A grab rotator's drum hangs from its upper ring, which rests on a roller thrust bearing round the standing shaft and takes 133 kN upward from it in rated work. With heights from the joint face below: the next ring has a 172 mm centring bore; the bearing's washer, 155 mm across, and a 0.5 mm shim end at 27 mm; the 100 mm shaft runs in an 11 mm long bush of 105 mm outside diameter; and the shaft's 172 mm head begins at 44.5 mm, over a greased 2.5 mm washer of 120 x 148 mm that needs 0.1 mm of play. Four M16 grab screws and four M12 joint screws, all on a 198 mm circle, go in from above, two 13 mm spring pins on the same circle stand 15 mm up from the next ring, two 4 mm pins on a 134 mm circle keep the greased washer from turning, the case holds oil at 30 bar, and mud and wash water reach the neck.

The bearing pushes up on a deck that has little height: from 27 mm to 41.9 mm under the greased washer, so 14.9 mm, and only 12 mm over the corner of the bearing seat. I estimate 430 MPa in that corner, still to be proved. Ductile iron would yield there, so the ring is turned from tempered 42CrMo4 bar.

The corner has a round undercut of 2 mm radius, and the seat below it centres the washer at 155.4 mm. All seats on the underside are cut in one chucking, so that bush, bearing and the 8 mm long spigot run true to each other.

A groove above the bush takes the shaft seal. A low collar carries a lip seal against mud, and a drilling from a side nipple brings grease up inside the washer. The M16 heads sink 17 mm into 26 mm counterbores.

The model, in build123d:

```python
"""Top ring."""

import math
from collections import namedtuple
from build123d import *

FRONT = 270  # angles run anticlockwise from +x
EDGE, BREAK = 1.0, 0.5  # chamfers on outer edges, and on holes and pilots
PILOT_PLAY = 0.06
END_PLAY = 0.1
DRUM_D = 230
BASE_H, BLOCK_H, TOP_H = 37.5, 55, 37.5
BLOCK_Z = BASE_H
TOP_Z = BLOCK_Z + BLOCK_H
GRAB_SQUARE, GRAB_HOLE_D, GRAB_SINK_D = 140, 17.5, 26  # grab face: four M16 on a 140 square
GRAB_SINK = 17  # depth
BOLT_R = GRAB_SQUARE / math.sqrt(2)
GRAB_ANGLES = (45, 135, 225, 315)
TOP_SCREW_ANGLES = (0, 90, 180, 270)
RING_PIN_ANGLES = (67.5, 247.5)
SCREW_HOLE_D = 13.5
SCREW_SINK_D = 19
SCREW_SINK = 13.5
PIN_D = 13
RING_PIN_ROOM = 16
GLAND_DEPTH = 2
GLAND_W = 3.15
SEAL_DEPTH, SEAL_W = 3.75, 3.15  # grooves of the slipper seals
CAM_Z = 101
ROLLER_D = 11
RACE_T = 7
SHIM_T = 0.5
JOURNAL_D = 100
BUSH_WALL = 2.5
UPPER_BUSH_L = 11
WASHER_ID, WASHER_OD, WASHER_T = 120, 148, 2.5
WASHER_PIN_D = 4
WASHER_PIN_DEPTH = 4.5
WASHER_PIN_ANGLES = (0, 180)
WASHER_R = (WASHER_ID + WASHER_OD) / 4
SPIGOT_D = 172
COLLAR_D, COLLAR_FLAT_D, COLLAR_RIM, COLLAR_H = 165, 160.5, 0.4, 1.5
COLLAR_TOP = TOP_H + COLLAR_H
NECK_H = 7
DECK_D, DECK = 150, TOP_H + NECK_H - END_PLAY - WASHER_T
NIPPLE_ANGLE, NIPPLE_Z, NIPPLE_SINK_D, NIPPLE_R = FRONT - 67.5, 25, 20, 102.5
NIPPLE_D, NIPPLE_PITCH, NIPPLE_THREAD, NIPPLE_DRILL = 8, 1, 7, 10  # DIN 71412
GREASE_D, GREASE_R, GREASE_Z = 4.5, 58.5, 38.5
SPIGOT_L, SPIGOT_GLAND_Z, CHAMBER_D = 8, -5.6, 161
CEILING = CAM_Z + ROLLER_D + RACE_T + SHIM_T - TOP_Z
RACE_SEAT_D, RACE_SEAT, UNDERCUT_R, UNDERCUT_RAMP = 155.4, 7, 2, 45  # a round undercut eases the corner that carries the whole hanging load
UNDERCUT_REACH = UNDERCUT_R / math.tan(math.radians(UNDERCUT_RAMP / 2))
UNDERCUT_L = UNDERCUT_REACH * math.tan(math.radians(UNDERCUT_RAMP))
NECK_BORE, NECK_HUB_D, CROWN, SHAFT_SEAL_Z = 100.4, 112, 43.8, 39
Drilling = namedtuple("Drilling", "start end d")


def around(r, angle, z=0.0, side=0.0):
    """A point r out at that angle, moved anticlockwise by side."""
    return Vector(r, side, z).rotate(Axis.Z, angle)


def facing(r, angle, z, side=0.0):
    """A place on the circumference whose z looks outward."""
    return Location(Plane(around(r, angle, z, side), x_dir=around(0, angle, side=1), z_dir=around(1, angle)))


def circle_of(r, angles, z, down=False):
    """Places on a bolt circle, on a face that looks up or down."""
    return [Location(around(r, angle, z), (180 * down, 0, 0)) for angle in angles]


def half_section(*outline):
    """Half the section of a turned piece, from (radius, height) corners; a third number rounds that corner."""
    with BuildSketch(Plane.XZ) as sketch:
        with BuildLine():
            Polyline(*[corner[:2] for corner in outline], close=True)
        make_face()
        for r, z, radius in (corner for corner in outline if len(corner) == 3):
            fillet(sketch.vertices().sort_by_distance((r, z))[0], radius)
    return sketch.sketch


def groove(r, floor, z, width, *root):
    """The corners of a groove from z upward; a further number rounds its roots."""
    return [(r, z), (floor, z, *root), (floor, z + width, *root), (r, z + width)]


def point_of(d):
    """Length of a 118 degree drill point."""
    return d / 2 / math.tan(math.radians(59))


class Bore(BasePartObject):
    """A stepped hole into the face at each location: (diameter, depth) steps, a chamfer at its mouth, and a drill point or flat floor."""

    def __init__(self, *steps, sink=BREAK, point=True, above=0.0, slope=45):
        r = steps[0][0] / 2
        outline = [(0, above), (r + sink, above)] + [(r + sink, 0)] * bool(sink and above) + [(r, -sink / math.tan(math.radians(slope)))] * bool(sink)
        for (d, depth), (next_d, _) in zip(steps, (*steps[1:], (0, 0))):
            outline += [(d / 2, -depth), (next_d / 2, -depth - point_of(d) * (point and not next_d))]
        with BuildPart() as cutter:
            revolve(half_section(*outline), Axis.Z)
        super().__init__(cutter.part, mode=Mode.SUBTRACT)


def mouth_of(way):
    """The start of a drilling, with z looking out of it."""
    return Location(Plane(way.start, z_dir=way.start - way.end))


def drill_ways(ways):
    """Grease ways, each from its start to its end."""
    for way in ways:
        with Locations(mouth_of(way)):
            Bore((way.d, (way.end - way.start).length), sink=0)


def grease_ways():
    """From the nipple to the channel inside the thrust washer, so that the grease crosses its face before it leaves by the dirt seal."""
    corner = around(GREASE_R, NIPPLE_ANGLE, GREASE_Z)
    return [Drilling(around(GREASE_R, NIPPLE_ANGLE, DECK), corner - Vector(0, 0, EDGE), GREASE_D),
            Drilling(around(NIPPLE_R - NIPPLE_THREAD, NIPPLE_ANGLE, NIPPLE_Z + EDGE), corner, GREASE_D - BREAK)]


outer, spigot, neck, bush = DRUM_D / 2, (SPIGOT_D - PILOT_PLAY) / 2, NECK_BORE / 2, JOURNAL_D / 2 + BUSH_WALL
with BuildPart() as ring:
    revolve(half_section(
        (CHAMBER_D / 2, -SPIGOT_L), (spigot - BREAK, -SPIGOT_L), (spigot, BREAK - SPIGOT_L),
        *groove(spigot, SPIGOT_D / 2 - GLAND_DEPTH, SPIGOT_GLAND_Z, GLAND_W), (spigot, 0),
        (outer - EDGE, 0), (outer, EDGE), (outer, TOP_H - EDGE), (outer - EDGE, TOP_H),
        (COLLAR_D / 2, TOP_H), (COLLAR_D / 2, TOP_H + COLLAR_RIM), (COLLAR_FLAT_D / 2, COLLAR_TOP),
        (DECK_D / 2, COLLAR_TOP), (DECK_D / 2, DECK - BREAK), (DECK_D / 2 - BREAK, DECK),
        (NECK_HUB_D / 2, DECK), (NECK_HUB_D / 2, CROWN), (neck + BREAK, CROWN), (neck, CROWN - BREAK),
        *groove(neck, JOURNAL_D / 2 + SEAL_DEPTH, SHAFT_SEAL_Z, SEAL_W)[::-1],
        (neck, CEILING + UPPER_BUSH_L), (bush, CEILING + UPPER_BUSH_L), (bush, CEILING + BREAK), (bush + BREAK, CEILING),
        (RACE_SEAT_D / 2 + UNDERCUT_REACH, CEILING, UNDERCUT_R), (RACE_SEAT_D / 2, CEILING - UNDERCUT_L),
        (RACE_SEAT_D / 2, CEILING - RACE_SEAT), (CHAMBER_D / 2, CEILING - RACE_SEAT - 2 * EDGE)), Axis.Z)
    with Locations(*circle_of(BOLT_R, GRAB_ANGLES, TOP_H)):
        Bore((GRAB_SINK_D, GRAB_SINK), (GRAB_HOLE_D, TOP_H), sink=0, point=False)
    with Locations(*circle_of(BOLT_R, TOP_SCREW_ANGLES, TOP_H)):
        Bore((SCREW_SINK_D, SCREW_SINK), (SCREW_HOLE_D, TOP_H), point=False)
    with Locations(*circle_of(BOLT_R, RING_PIN_ANGLES, 0, down=True)):
        Bore((PIN_D, RING_PIN_ROOM))
    with Locations(*circle_of(WASHER_R, WASHER_PIN_ANGLES, DECK)):
        Bore((WASHER_PIN_D, WASHER_PIN_DEPTH), (WASHER_PIN_D - 0.2, WASHER_PIN_DEPTH + EDGE), sink=0.2)
    with Locations(facing(NIPPLE_R, NIPPLE_ANGLE, NIPPLE_Z)):
        Cylinder(NIPPLE_SINK_D / 2, outer - BOLT_R, align=(Align.CENTER, Align.CENTER, Align.MIN), mode=Mode.SUBTRACT)
        Bore((NIPPLE_D, NIPPLE_THREAD), (NIPPLE_D - NIPPLE_PITCH, NIPPLE_DRILL), sink=0)
    drill_ways(grease_ways())

result = ring.part
```
